The pelvis of a laboratory walking robot carries a box 304 mm wide on a flat deck, and this wall closes its front between the deck and a top 82 mm higher, which carries two hydraulic valves of about 0.8 kg each. From the middle of the wall's lower edge, M4 screws come up through the deck at ±25 and ±146 mm and down through the top at ±25, ±82 and ±117 mm, each reaching 8 mm into the wall; inside, a circuit board stands on M3 standoffs with 6 mm studs at ±43 mm, 6 and 76 mm up; outside, two gussets at ±54 mm are held by M4 screws from within, 26 and 58 mm up. One is needed a year, for indoor use.

The edges decide this wall: ten M4 screws enter them, and the valves' weight is small. I mill it from 6061-T6 plate, 304 × 82 × 8 mm. At 8 mm an M4 thread in the edge has 2 mm of metal on each side; a 5 mm plate would leave 0.5 mm.

The edge threads are 9.5 mm deep for screws that reach 8 mm, and the core holes run on to 11.25 mm so that the tap has room. The outer deck screws stand 6 mm from the ends, which leaves 4 mm beyond the thread.

The board's four M3 threads go right through, since their 6 mm studs end inside the wall. The gussets' screws pass through 4.5 mm holes. There are also two spare M3 threads and two open 5.5 mm holes. All face holes are drilled from one side, and a flat rectangle needs no special fixture.

The model, in CadQuery:

```python
"""Front wall, lying flat: x along it from its middle, y up from its lower edge, z out of the box.

BOARD_Z, FRONT_SPARES and FRONT_HOLES give heights from the robot's hip axis, which lies DECK_Z below that edge.
"""

import cadquery as cq

PITCH = {3: 0.5, 4: 0.7, 5: 0.8, 6: 1, 8: 1.25, 10: 1.5}  # ISO 261
CLEAR = {3: 3.4, 4: 4.5, 5: 5.5, 6: 6.6}  # ISO 273
M4_DEEP = 9.5
BASE_Z = 36  # from the robot's hip axis up to the beam under the deck
BEAM_T = 22
DECK_T = 4
DECK_Z = BASE_Z + BEAM_T + DECK_T
BOX_Y = 152
WALL_T = 8
WALL_H = 82
FRONT_SCREWS = (-146, -25, 25, 146)
LID_SCREWS, TOP_SCREWS = (-25, 25), (82, 117)  # along the front and back walls
TOP_EDGE_SCREWS = [*LID_SCREWS, *[s * y for y in TOP_SCREWS for s in (-1, 1)]]
FRONT_SPARES = [(s * 69, 138) for s in (-1, 1)]
FRONT_HOLES = [(s * 106, 89) for s in (-1, 1)]
GUSSET_Y = 54
GUSSET_SCREWS = (26, 58)
BOARD_SCREW = (35, 43)
BOARD_Z = DECK_Z + WALL_H / 2  # the middle of the circuit board
BOARD_HOLES = [(a * BOARD_SCREW[0], b * BOARD_SCREW[1]) for a in (-1, 1) for b in (-1, 1)]
BOARD_TAPS = [(y, BOARD_Z + x) for x, y in BOARD_HOLES]


def tap(body, workplane, points, d, depth, pitch=None):
    """A blind thread at each point, with its core hole running on."""
    pitch = pitch or PITCH[d]
    return (
        body.copyWorkplane(workplane)
        .pushPoints(points)
        .hole(d, depth)
        .pushPoints(points)
        .hole(round(d - pitch, 1), depth + 2.5 * pitch)
    )


start = -BOX_Y
end = BOX_Y
lower = FRONT_SCREWS
upper = TOP_EDGE_SCREWS
holes = {3: BOARD_TAPS + FRONT_SPARES, CLEAR[4]: [(s * GUSSET_Y, DECK_Z + z) for s in (-1, 1) for z in GUSSET_SCREWS], CLEAR[5]: FRONT_HOLES}

plate = cq.Workplane("XY").center((start + end) / 2, WALL_H / 2).box(end - start, WALL_H, WALL_T)
plate = tap(plate, cq.Workplane("XZ"), [(x, 0) for x in lower], 4, M4_DEEP)
plate = tap(plate, cq.Workplane("ZX", origin=(0, WALL_H, 0)), [(0, x) for x in upper], 4, M4_DEEP)
for d, points in holes.items():
    plate = (
        plate.copyWorkplane(cq.Workplane("XY", origin=(0, 0, WALL_T / 2)))
        .pushPoints([(x, z - DECK_Z) for x, z in points])
        .hole(d)
    )

result = plate
```
